A gripping tool hangs from an arm's wrist and turns by hand. Design the upright shaft that joins the two, 12 a year.

Heights run from the lower end of the wrist's hub.

- Bearings 32008, bore 40: inner rings at 11 to 30 and 75 to 94, held by a self-locking M40 x 1.5 locknut 9 thick, which needs no tab washer or keyway.
- A seal lip of 50 mm runs between 1 and 9.
- The tool's upper plate, bore 50.2, lies at -19 to -9 and is welded on; its lower plate, bore 40.2, at -86 to -76.
- Two brake units, 50 mm across, stand between the plates 59.2 mm from the axis.
- A rotary union's 24.7 mm stem slips in from above, its flange at 105.5. A 3 mm pin, 15.5 mm from the axis, must turn it. An air hose and a cable pass down through the shaft.
- Load: 180 N m of tilt and 0.7 kN down.

The lines need a way through, so the shaft is hollow with a 25 mm bore, which the union's stem also fits. It is turned from S355 bar, because the upper plate is welded to it.

Every step does a job. A 66 mm column spaces the plates 57 mm apart and carries the upper one on its shoulder; it clears the brake units by 1.2 mm. Above it, 49.96 mm locates that plate and is ground as the seal's track. The step to 39.98 mm at height 11 stops the lower bearing. Below, a 40 mm spigot reaches 7 mm into the lower plate.

The hardest section is at that lower bearing. With 40 mm outside and 25 mm inside, the modulus is 5.3 cm³: 180 N m / 5.3 cm³ = 34 MPa.

The thread ends at 105, 2 mm past the nut, after a relief groove. A reamed 3 mm hole in the top face takes the driving pin.

CAD program (FreeCAD, mm):

```python
"""Spindle. Its origin is the wrist hub's lower end; the thick part is the column between the tool's two plates."""

import FreeCAD as App
import Part
from FreeCAD import Vector

UP = Vector(0, 0, 1)
DOWN = Vector(0, 0, -1)
SMALL = dict(bore=40, sleeve=50, nut_t=9)  # ISO 355 32008, DIN 981 KM8
WRIST_Z = 1146
WRIST_CONE = 11
WRIST_SPAN = 83
SPINDLE_BORE = 25
TOP_Z = 1127
LOWER_Z = 1060
TOOL_PLATE_T = 10
COLUMN_D = 66
COLUMN_SPIGOT = 40


def turned(*corners):
    """Revolves corners (diameter, z) about z; a third number chamfers that corner."""
    points, outline = [Vector(c[0] / 2, 0, c[1]) for c in corners], []
    for k, (corner, point) in enumerate(zip(corners, points)):
        near = points[k - 1], points[(k + 1) % len(points)]
        outline += [point + (p - point).normalize() * corner[2] for p in near] if len(corner) > 2 else [point]
    profile = Part.Face(Part.makePolygon(outline + outline[:1]))
    return Part.makeSolid(profile.revolve(Vector(0, 0, 0), UP, 360))


def nut_thread(size, seat):
    """Diameter, start and end of the thread for a locknut that bears at this height."""
    return size["bore"], seat - 1, seat + size["nut_t"] + 2


def threaded_end(size, seat):
    """Corners of a journal's end: the relief, then the locknut's thread."""
    d, start, end = nut_thread(size, seat)
    return (d - 0.02, start - 4), (d - 2.6, start - 4), (d - 2.6, start), (d, start), (d, end, 1.2)


SPINDLE_TOP = nut_thread(SMALL, WRIST_CONE + WRIST_SPAN)[2]
DRIVE_PIN_R, DRIVE_PIN_DEEP = 15.5, 8

foot, shoulder, runner = LOWER_Z + TOOL_PLATE_T - WRIST_Z, TOP_Z - WRIST_Z, SMALL["sleeve"] - 0.04
part = turned((SPINDLE_BORE, foot - 7, 1), (COLUMN_SPIGOT, foot - 7, 1), (COLUMN_SPIGOT, foot), (COLUMN_D, foot, 1), (COLUMN_D, shoulder, 0.5), (runner, shoulder), (runner, WRIST_CONE, 1),
              (SMALL["bore"] - 0.02, WRIST_CONE), *threaded_end(SMALL, WRIST_CONE + WRIST_SPAN), (SPINDLE_BORE, SPINDLE_TOP, 0.5))
drive_pin_hole = Part.makeCylinder(3 / 2, DRIVE_PIN_DEEP + 2, Vector(DRIVE_PIN_R, 0, SPINDLE_TOP), DOWN)

result = part.cut(drive_pin_hole)
Part.show(result)
```
